Under a toy quadcopter's nose hangs a camera head that a child tilts by hand from level to 45 degrees down. You design what carries it and houses its video board: 100,000 a year, and light. From the pivot, x across, y to the rear, z up, in mm:

- Head: 31.5 wide at the pivot, sweeping a radius of 9.6 behind it. Its stop lug, 13.2 wide and 2 thick, reaches 13.1 back. Stop it at both ends against 5 N on the lens, 16 from the pivot.
- Pivot caps: one a side, with a plug 7 across and 2 long, fixed from outside with its inner end at x ±16.
- Mount above: face at z 11.15, 19 wide, y 3.8 to 26, hollow; 1.7 thread-forming screws at (±5.8, 16.2) reach 5.8 down.
- Video board: 16 x 1 x 23, upright at y 23.4; its top 4.4 may rise into the mount.
- Ribbon: 7 wide, at z -2.1.

A box for the video board and a fork for the head make one ABS moulding, so the pivot needs no joint of its own to the mount.

The arms are 2 mm thick with inner faces at x ±16, which leaves 0.25 mm each side of the head. They are 17 mm high round the pivot, narrow to 10 mm at the rear, and a cross beam ties them to the box. The caps' bores are 7.05 mm, with room for solvent.

The box begins 10.6 mm behind the pivot, clear of the head's sweep. A window in its front admits the lug. The window's lower edge, at z -1, stops the head level, and the underside of the lid, at z 10, stops it at 45 degrees. There the 5 N on the lens becomes 5 x 16 / 8.6 = 9.3 N.

Walls are 1.15 mm. Guides hold the board upright, and two bosses tied to the side walls take the screws. The mould opens vertically; two slides form the cap bores.

The part in CadQuery (millimetres):

```python
"""Camera yoke."""

import math
import cadquery as cq

DRAFT = 0.6
SHELL_SCREW = 7
PILOT_D = 1.35
BOSS_D = 3.5
LUG_W, LUG_T, RIBBON_W, RIBBON_Z = 13.2, 2, 7, -2.1
ARM_X, ARM_T, ARM_D, ARM_TAIL_H = 16, 2, 17, 10
CAP_PLUG_D = 7
CAP_BORE_D = CAP_PLUG_D + 0.05  # room for the solvent
YOKE_W, YOKE_FRONT, YOKE_REAR, YOKE_Z0, YOKE_LID_Z, YOKE_WALL = 19, 10.6, 26, -8.8, 10, 1.15
YOKE_TOP = YOKE_LID_Z + YOKE_WALL
DRUM_Y = 13.3
YOKE_SCREWS = [(5.8, 16.2), (-5.8, 16.2)]
WIFI_T = 1
WIFI_Y = 23.4


def peg(points, d, root, tip, draft=DRAFT):
    """A boss, pin or cored hole along z at each point: d across at its tip, wider toward its root."""
    length = abs(tip - root)
    root_r = d / 2 + length * math.tan(math.radians(draft))
    cone = cq.Solid.makeCone(root_r, d / 2, length, cq.Vector(0, 0, root), cq.Vector(0, 0, tip - root))
    return cq.Workplane("XY").pushPoints(points).eachpoint(lambda loc: cone.moved(loc))


def rib(points, length, width, root, tip):
    """A rib or slot along z at each point: length by width at its tip, wider toward its root."""
    grow = 2 * abs(tip - root) * math.tan(math.radians(DRAFT))
    body = (
        cq.Workplane("XY", origin=(0, 0, root))
        .rect(length + grow, width + grow)
        .workplane(offset=tip - root)
        .rect(length, width)
        .loft(ruled=True)
        .val()
    )
    return cq.Workplane("XY").pushPoints(points).eachpoint(lambda loc: body.moved(loc))


def drum_plan(width, rear):
    """Round in front, square behind."""
    r = width / 2
    return (
        cq.Sketch()
        .segment((r, DRUM_Y), (r, rear))
        .segment((r, rear), (-r, rear))
        .segment((-r, rear), (-r, DRUM_Y))
        .arc((-r, DRUM_Y), (0, DRUM_Y - r), (r, DRUM_Y))
        .assemble()
        .vertices(">Y")
        .fillet(width / 10 + 0.5)
    )


def yoke_block(width, depth, radius, bottom):
    """A drafted block with round corners, from the top of the yoke down."""
    return (
        cq.Workplane("XY", origin=(0, (YOKE_FRONT + YOKE_REAR) / 2, YOKE_TOP))
        .placeSketch(cq.Sketch().rect(width, depth).vertices().fillet(radius))
        .extrude(bottom - YOKE_TOP, taper=DRAFT)
    )


def yoke_room():
    window = [(0, YOKE_FRONT + YOKE_WALL / 2)]
    ties = [(math.copysign(YOKE_W / 2 - 1.5, x), y) for x, y in YOKE_SCREWS]
    guides = [(side * (YOKE_W / 2 - 1.4), WIFI_Y - WIFI_T / 2 - 0.8) for side in (1, -1)]
    return (
        yoke_block(YOKE_W - 2 * YOKE_WALL, YOKE_REAR - YOKE_FRONT - 2 * YOKE_WALL, 1.3, YOKE_Z0 + YOKE_WALL)
        .union(rib(window, LUG_W + 1, YOKE_WALL + 0.8, YOKE_TOP, -LUG_T / 2))  # window for the lug
        .union(rib(window, RIBBON_W + 0.6, YOKE_WALL + 0.8, YOKE_TOP, RIBBON_Z - 1.4))
        .cut(rib(ties, 2.4, BOSS_D - 0.8, YOKE_Z0, YOKE_TOP))  # tie the bosses to the walls
        .cut(peg(YOKE_SCREWS, BOSS_D, YOKE_Z0, YOKE_TOP))
        .union(peg(YOKE_SCREWS, PILOT_D - 0.1, YOKE_TOP, YOKE_TOP - SHELL_SCREW - 1, draft=0.5))
        .cut(rib(guides, 2.2, YOKE_WALL, YOKE_Z0, YOKE_TOP - 2))  # guides of the video board
    )


# the arms and their cross beam
arms = [(side * (ARM_X + ARM_T / 2), (YOKE_REAR - 1 - ARM_D / 2 - 1) / 2) for side in (1, -1)]
beam = [(0, YOKE_REAR - 1 - ARM_T / 2)]
fork = cq.Workplane("XY")
for way in (1, -1):
    fork = fork.union(rib(arms, ARM_T - 0.2, YOKE_REAR - 1 + ARM_D / 2 + 1, 0, way * (ARM_D / 2 + 1)))
    fork = fork.union(rib(beam, 2 * ARM_X + ARM_T, ARM_T - 0.2, 0, way * (ARM_D / 2 + 1)))
tail = [
    (0, -ARM_D / 2 + 1),
    (YOKE_REAR, -ARM_TAIL_H / 2),
    (YOKE_REAR, ARM_TAIL_H / 2),
    (0, ARM_D / 2 - 1),
]
side_view = (
    cq.Workplane("YZ")
    .circle(ARM_D / 2)
    .extrude(ARM_X + ARM_T + 1, both=True)
    .union(cq.Workplane("YZ").polyline(tail).close().extrude(ARM_X + ARM_T + 1, both=True))
)
fork = fork.intersect(side_view)

lid = (
    cq.Workplane("XY", origin=(0, 0, YOKE_LID_Z))
    .placeSketch(drum_plan(YOKE_W, YOKE_REAR))
    .extrude(YOKE_WALL)
)
cap_bores = cq.Workplane("YZ").circle(CAP_BORE_D / 2).extrude(ARM_X + ARM_T + 1, both=True)

yoke = (
    yoke_block(YOKE_W - 0.02, YOKE_REAR - YOKE_FRONT - 0.02, 2.4, YOKE_Z0)
    .union(lid)
    .union(fork)
    .cut(yoke_room())
    .cut(cap_bores)
)

result = yoke
```
